The motor controller of a small aircraft sits inside a slim pylon, behind an opening in the right skin. The cover must close the opening, cool the controller, and come off only when the motor has no power.

x aft from the nose, y right from the pylon's middle, z up from the ground.

- Opening: x 332 to 438, z 146 to 224, corner radius 6. The skin round it is an aerofoil surface, about 14 mm from the middle at the opening's front edge, 16 at its fullest and 12 at the rear edge.
- Controller: x 360 to 415, z 186 to 211, fin tips at y 7.2. At full throttle it sheds about 16 W.
- Two posts for 2.2 mm tapping screws end at y 13.5: x 388, z 217 and x 398, z 151.
- A pull-out plug completes the motor circuit. Its axis runs along y at x 376, z 156. The body is 16 along x and 8.3 along z; its outer grip is 11.3 along z.

Airflow is from the front at 14 m/s; rain and sun. 400 a year.

The plug does the safety work. It passes through a slot 16.8 × 9.1: its body fits, but its 11.3 grip does not. So the cover cannot come off until the plug is out and the motor is dead.

The cover is a 1.2 mm shell that follows the pylon's curve and laps 4 mm over the skin all round, with 0.15 between them. Lapping needs no close fit to the opening's edge, and it sheds rain better than a flush lid.

Two hoods stand level with the controller. The front one opens forwards and takes in air; the rear one opens aft and lets it out, so the flow runs along the fins. Each mouth is roughly 4 × 22 mm. Some rain comes in with the air. The rear hood begins at x 406, but the airway under it only at x 407.5. If both began at x 406, the front end of the hood's roof would join the shell through only 0.3 mm, which is too thin to sinter soundly; the later start leaves 1.5 mm there.

Bosses Ø6 reach in to the posts at y 13.5, so that the screws do not bend the thin shell. Curved shell, hoods and bosses in one piece suit sintered PA12, painted to match.

The part in build123d (millimetres):

```python
"""Controller cover. Laps over the opening in the right pylon shell. The arming plug passes through it, so it comes off only with the motor dead."""

from build123d import *

ADD, CUT, KEEP = Mode.ADD, Mode.SUBTRACT, Mode.INTERSECT
Y = Vector(0, 1, 0)
Z = Vector(0, 0, 1)
GLUE = 0.05
PLAY = 0.3  # of a seat that is printed or laser-cut, on its diameter or width
PLY = 3  # thickness of the plywood web inside the pylon
WALL = 1.2  # printed ducts, hoods and covers
DECK = 98
WING_Z = 255
PYLON_LE = 295
PYLON_TE = 536
PYLON_TE_TOP = 516
PYLON_T = 31
PYLON_EDGE = 3.2
PYLON_SPIGOT_HALF = 10
WEB_Y = PLY + 1.65 - PYLON_SPIGOT_HALF
DOOR, DOOR_R, DOOR_LAP, DOOR_SCREWS, DOOR_POST_Y, DOOR_FACE_Y = (332, 438, 146, 224), 6, 4, [(388, 217), (398, 151)], 13.5, 17.5
# Mouth, tail, the airway's tail, and y at the mouth; the rear airway stops short of its hood's tail, so that the roof joins the shell soundly
DOOR_HOODS, DOOR_HOOD_Z = ((334, 362, 362, 21.5), (436, 406, 407.5, 19.5)), (186, 211)
PLATE_Y = WEB_Y + GLUE + 1.5
ARMING_AT = Vector(376, PLATE_Y + 12, 156)
XT60 = (8.3, 16)


def at(origin, way=Z, across=None):
    """A place with its z along way."""
    return Location(Plane(origin, x_dir=across, z_dir=way))


def side(y):
    """The plane for x and z at y; its normal points to -y."""
    return Plane.XZ.offset(-y)


def block(x0, x1, y0, y1, z0, z1, mode=ADD):
    with Locations((x0, y0, z0)):
        Box(x1 - x0, y1 - y0, z1 - z0, align=Align.MIN, mode=mode)


def peg(start, way, d, length, mode=ADD):
    with Locations(at(start, way)):
        Cylinder(d / 2, length, align=(Align.CENTER, Align.CENTER, Align.MIN), mode=mode)


def bore(start, way, d, length, lead=0.0):
    """A hole, with a lead-in chamfer at its mouth."""
    peg(start, way, d, length, CUT)
    if lead:
        with Locations(at(start, way)):
            Cone(d / 2 + lead, d / 2, lead, align=(Align.CENTER, Align.CENTER, Align.MIN), mode=CUT)


def window(x0, x1, y0, y1, r=0.0, mode=CUT):
    with Locations(((x0 + x1) / 2, (y0 + y1) / 2)):
        RectangleRounded(x1 - x0, y1 - y0, r, mode=mode) if r else Rectangle(x1 - x0, y1 - y0, mode=mode)


def patch(plane, x0, x1, y0, y1, r=0.0):
    with BuildSketch(plane) as outline:
        window(x0, x1, y0, y1, r, ADD)
    return outline.sketch


def hood(mouth, tail, z0, z1, y_mouth, y_tail, y_foot, inset=0.0):
    """A wedge over an air opening in a right side, high at its mouth; or the way through it, at inset."""
    with BuildPart() as wedge:
        with BuildSketch(Plane.XY.offset(z0 + inset)):
            Polygon((mouth, y_foot), (mouth, y_mouth - inset), (tail, y_tail - inset), (tail, y_foot), align=None)
        extrude(amount=z1 - z0 - 2 * inset, dir=Z)
    return wedge.part


def foil(plane, front, rear, thick, edge, inset=0.0):
    """A symmetric four-digit aerofoil with a blunt trailing edge, or its inside at inset."""
    def rim(t):
        shape = 0.2969 * t ** 0.5 - 0.126 * t - 0.3516 * t ** 2 + 0.2843 * t ** 3 - 0.1036 * t ** 4
        return Vector(front + (rear - front) * t, 5 * thick * shape + edge * t / 2)
    last = 0.9 if inset > edge / 2 else 1 - inset / (rear - front)
    upper = [rim(t) + (rim(t + 1e-4) - rim(t)).normalized().cross(Z) * inset for t in (last * (k / 10) ** 2 for k in range(1, 11))]
    points = [*upper[::-1], Vector(front + inset, 0), *(Vector(p.X, -p.Y) for p in upper)]
    rim_line = Edge.make_spline(points, parameters=list(range(len(points))))
    return plane * Face(Wire([rim_line, Edge.make_line(points[-1], points[0])]))


def pylon_edge(z):
    """x of the pylon's trailing edge at height z."""
    return PYLON_TE + (PYLON_TE_TOP - PYLON_TE) * (z - DECK) / (WING_Z - DECK)


def pylon_section(z, inset=0.0, plane=None):
    return foil(plane or Plane.XY.offset(z), PYLON_LE, pylon_edge(z), PYLON_T, PYLON_EDGE, inset)


def pylon_body(low, high, inset=0.0):
    with BuildPart() as body:
        loft([pylon_section(low, inset), pylon_section(high, inset)])
    return body.part


x0, x1, z0, z1 = DOOR
outer, inner = (pylon_body(z0 - 10, z1 + 10, -depth) for depth in (PLAY / 2 + WALL, PLAY / 2))
hoods = [[hood(mouth, end, *DOOR_HOOD_Z, high, DOOR_FACE_Y - 0.6, 10, inset) for end, inset in ((tail, 0), (way_tail, WALL))]
         for mouth, tail, way_tail, high in DOOR_HOODS]
thin, long = (size / 2 + 0.4 for size in XT60)
with BuildPart() as cover:
    extrude(patch(side(30), x0 - DOOR_LAP, x1 + DOOR_LAP, z0 - DOOR_LAP, z1 + DOOR_LAP, DOOR_R + DOOR_LAP), 30)
    add(outer, mode=KEEP)
    for outside, way in hoods:
        add(outside)
        add(way, mode=CUT)
    add(inner, mode=CUT)
    for x, z in DOOR_SCREWS:
        peg((x, DOOR_POST_Y, z), Y, 6, DOOR_FACE_Y - DOOR_POST_Y)
        bore((x, DOOR_POST_Y, z), Y, 2.5, 10)
    block(ARMING_AT.X - long, ARMING_AT.X + long, 0, 30, ARMING_AT.Z - thin, ARMING_AT.Z + thin, CUT)

result = cover.part
```
